Rack drives on this machine are set into mesh by hand, then locked. The part joins a reducer to the machine and allows that setting. Datum: the reducer's axis, x toward the rack.
- Reducer: 57 mm square face, 36 mm pilot standing out 3 mm, four M5 threads on a 40 mm square.
- Machine side: a flat aluminium face with M6 threads at x = ±15, y = ±40.
- Adjustment: at least 1.5 mm either way along x.
- The underside lies flat on the machine.
- Loads: up to 570 N along the rack, which pushes the 20 degree teeth apart with 570 × tan 20° = 207 N.
- Needed: 400 a year.

The reducer's screws must enter from below, yet the underside must lie flat. So the plate needs enough thickness to sink an M5 countersunk head. The countersink is about 2.9 mm deep; 6 mm plate leaves 3.1 mm under it.

I make it from 6061, laser-cut to 60 x 100 mm and countersunk. A 36.3 mm hole centres the reducer on its pilot. Four slots, 10 x 6.6 mm, run toward the rack and give an M6 screw 2 mm either way. The slots rather than shims set the mesh, so a fitter needs one key and no spare parts.

The long side lies across the mesh direction. That puts the M6 heads at y = ±40, where they clear the reducer's 28.5 mm half-width by 6.5 mm and can be tightened with the motor in place. The four screws hold the 207 N by friction.

The model, in FreeCAD:

```python
"""Motor plate."""

import FreeCAD as App
import Part
from FreeCAD import Vector

SIDES = (-1, 1)
CLEAR = {3: 3.4, 4: 4.5, 5: 5.5, 6: 6.6, 8: 9, 10: 11, 12: 13.5}
SUNK_HEAD = 2.24  # ISO 10642 head over thread diameter
MOTOR_PLATE = (60, 100, 6)
MOTOR_SLOTS = (30, 80)
REDUCER_SCREWS = 40
REDUCER_PILOT = 36


def corners(dx, dy):
    return [(sx * dx / 2, sy * dy / 2) for sx in SIDES for sy in SIDES]


def sunk_hole(thread, x, y, depth):
    """A screw hole going up from z = 0, with its countersink at the bottom."""
    radius = CLEAR[thread] / 2
    head = SUNK_HEAD * thread / 2
    sink = head - radius  # 90 degree countersink
    cone = Part.makeCone(head, radius, sink, Vector(x, y, 0))
    shank = Part.makeCylinder(radius, depth - sink, Vector(x, y, sink))
    return cone.fuse(shank)


def slot(length, width, x, y, depth):
    """A slot along x, going up from z = 0."""
    r = width / 2
    s = length / 2 - r
    a, b = Vector(x - s, y - r, 0), Vector(x + s, y - r, 0)
    c, d = Vector(x + s, y + r, 0), Vector(x - s, y + r, 0)
    wire = Part.Wire([
        Part.LineSegment(a, b).toShape(),
        Part.Arc(b, Vector(x + s + r, y, 0), c).toShape(),
        Part.LineSegment(c, d).toShape(),
        Part.Arc(d, Vector(x - s - r, y, 0), a).toShape(),
    ])
    return Part.Face(wire).extrude(Vector(0, 0, depth))


length, width, height = MOTOR_PLATE
plate = Part.makeBox(length, width, height, Vector(-length / 2, -width / 2, 0))
plate = plate.makeFillet(4, [e for e in plate.Edges if e.BoundBox.ZLength > height / 2])
plate = plate.cut(Part.makeCylinder((REDUCER_PILOT + 0.3) / 2, height))
for x, y in corners(*MOTOR_SLOTS):
    plate = plate.cut(slot(10, CLEAR[6], x, y, height))  # they set the mesh
for x, y in corners(REDUCER_SCREWS, REDUCER_SCREWS):
    plate = plate.cut(sunk_hole(5, x, y, height))

result = plate.removeSplitter()
Part.show(result)
```
